Needed: the inner pole of a clutch magnet, which also carries the whole 2 kg magnet on a bearing while the shaft turns inside it. Heights are from the clutch's engine-side end. The steel shell has a 53.5 mm hole in a floor between heights 11.1 and 15.7. The coil former, with a 57.2 mm bore, stands on that floor and ends at 38.8. A sealed bearing, 47 mm across and 12 wide, lies between 11.5 and 23.5, and its outer ring (41 mm inside) must be held both ways. Above it turns a 42.9 mm steel hub, to which the flux crosses, and a rotor plate passes at height 39.3. The engine shakes all of it, in wet grass and 60 °C air. We build 60,000 a year.

One ring has to locate the shell, the bearing and the air gap to the hub, so those diameters must be true to each other. I turn it from S235 tube, with the neck, the bearing seat, its shoulder and the bore above in one chucking, all from the neck's end. The steel is soft enough to stake and carries flux well.

A 53.4 mm neck drops into the shell until the 57 mm body rests on the floor. Twelve lugs, 5 mm wide, are then staked outwards over the shell's back. The seat is 46.98 mm, a press fit of 0.02 mm, and ends at a shoulder at height 23.5. Twelve small lugs close over the bearing's other side.

The bore above is 43.5 mm, which leaves 0.3 mm to the hub. The body has 1,066 mm² of section there, and 818 mm² round the bearing. The top stops at 38.8, level with the coil former and 0.5 mm below the rotor. Both ends have 0.4 mm chamfers.

CAD program (CadQuery, mm):

```python
"""Pole ring."""

import cadquery as cq

BEARING_D = 47
BEARING_W = 12
PRESS = 0.02
SLIP = 0.1
BACK_Z = 11.1
FLOOR_Z = 15.7
POLE_Z, POLE_NECK, POLE_CHAMFER, FIELD_BEARING_Z = 9.1, 53.5, 0.4, 11.5
POLE_D, POLE_BORE, POLE_TOP = 57, 43.5, 38.8
POLE_SHOULDER = FIELD_BEARING_Z + BEARING_W
BEARING_STAKES, BEARING_STAKE_ANGLE, STAKE_D = 12, 6, 3
SHELL_STAKES, SHELL_STAKE_ANGLE, STAKE_PAIR, STAKE_W = 6, 33, 9, 5  # in pairs

staked = True

seat, neck = (BEARING_D - PRESS) / 2, (POLE_NECK - SLIP) / 2
ring = (
    cq.Workplane("XZ")
    .polyline([(seat, POLE_Z), (neck, POLE_Z), (neck, FLOOR_Z), (POLE_D / 2, FLOOR_Z), (POLE_D / 2, POLE_TOP),
               (POLE_BORE / 2, POLE_TOP), (POLE_BORE / 2, POLE_SHOULDER), (seat, POLE_SHOULDER)])
    .close()
    .revolve(360, (0, 0, 0), (0, 1, 0))
    .faces("<Z or >Z").edges().chamfer(POLE_CHAMFER)
)
if staked:
    for r, z in ((neck, BACK_Z), (seat, FIELD_BEARING_Z)):
        ring = ring.union(
            cq.Workplane("XZ")
            .center(0, 0)
            .moveTo(r, z - 0.7 / 2)
            .rect(0.3, 0.7)  # swaged all round
            .revolve(360, (0, 0, 0), (0, 1, 0))
        )

    lugs = (
        cq.Workplane("XY", origin=(0, 0, FIELD_BEARING_Z))
        .polarArray(seat, BEARING_STAKE_ANGLE, 360, BEARING_STAKES)
        .circle(STAKE_D / 2)
        .extrude(-1)  # lugs over the bearing
    )
    punches = (
        cq.Workplane("XY", origin=(0, 0, FIELD_BEARING_Z - 1))
        .polarArray(seat, BEARING_STAKE_ANGLE, 360, BEARING_STAKES)
        .circle(STAKE_D / 2)
        .extrude(-2)
    )
    ring = ring.union(lugs).cut(punches)

    for angle in (SHELL_STAKE_ANGLE - STAKE_PAIR, SHELL_STAKE_ANGLE + STAKE_PAIR):
        lugs = (
            cq.Workplane("XY", origin=(0, 0, BACK_Z))
            .polarArray(neck, angle, 360, SHELL_STAKES)
            .rect(1.4, STAKE_W)
            .extrude(-1.3)  # lugs over the shell
        )
        punches = (
            cq.Workplane("XY", origin=(0, 0, BACK_Z - 1.3))
            .polarArray(neck, angle, 360, SHELL_STAKES)
            .rect(2, STAKE_W)
            .extrude(-2)
        )
        ring = ring.union(lugs).cut(punches)

result = ring
```
